A manipulator's gripper squeezes oily steel parts against this jaw, which sits on the end of a guide block 60 mm wide, with two M10 threads 20 mm either side of the block's centreline. Two 30 mm guide rods slide through it on that line, 25 mm above and below the threads' height, and a bought pad of 120 x 70 mm, with M6 threads 80 mm apart, is centred 200 mm to one side. The part pushes the pad away from the block with up to 2.5 kN, every kilogram counts at the end of a long arm, and 60 are needed a year.

The pad pulls the jaw off its block with a long lever, so bending rules. In 6061-T6 flat bar, 90 x 20 mm, the section at the nearer screw sees 2.5 x 180 mm on 79 mm of height: 86 MPa.

The weak place is the line of the guide rods, where two 31 mm holes leave 28 mm of height. With the jaw levering about the block's far edge, the nearer screw takes 11 kN. That leaves 280 N m at the holes, or 150 MPa against a yield of about 240. Steel would be stronger than needed and nearly three times as heavy.

The bar is sawn to 350 mm, drilled and anodised, with no milled form. The rod holes have 1 mm of play, because the bushes in the block do the guiding. The pad's screws are sunk into the outer face, so nothing behind the pad catches a sleeve.

The part in CadQuery (millimetres):

```python
"""Fixed jaw. The block's centreline lies at x = -80 and the threads' height at y = 0; block and pad bear on the face at z = 0."""

import cadquery as cq

CLEAR = {4: 4.5, 5: 5.5, 6: 6.6, 8: 9, 10: 11, 12: 13.5, 16: 17.5}
SUNK_HEAD = 2.24
GUIDE_X = -80
GUIDE_D = 30
GUIDE_GAP = 50
BLOCK_SCREWS = (40, 100)
JAW_L = 350
JAW_H = 90
JAW_T = 20
JAW_HEEL = 36
JAW_PAD_AT = 200
JAW_PAD_SCREWS = 80
SIDES = (-1, 1)

GUIDES, JAW_SCREWS = [(GUIDE_X, s * GUIDE_GAP / 2) for s in SIDES], [(GUIDE_X + s * BLOCK_SCREWS[0] / 2, 0) for s in SIDES]
PAD_X = GUIDE_X - JAW_PAD_AT
PAD_SCREWS = [(PAD_X + s * JAW_PAD_SCREWS / 2, 0) for s in SIDES]

result = (
    cq.Workplane("XY", origin=(GUIDE_X + JAW_HEEL - JAW_L, 0, 0))
    .box(JAW_L, JAW_H, JAW_T, centered=(False, True, False))
    .faces(">Z")
    .workplane(origin=(0, 0, 0))
    .pushPoints(PAD_SCREWS)
    .cskHole(CLEAR[6], SUNK_HEAD * 6, 90)
    .pushPoints(GUIDES)
    .hole(GUIDE_D + 1)
    .pushPoints(JAW_SCREWS)
    .hole(CLEAR[10])
)
```
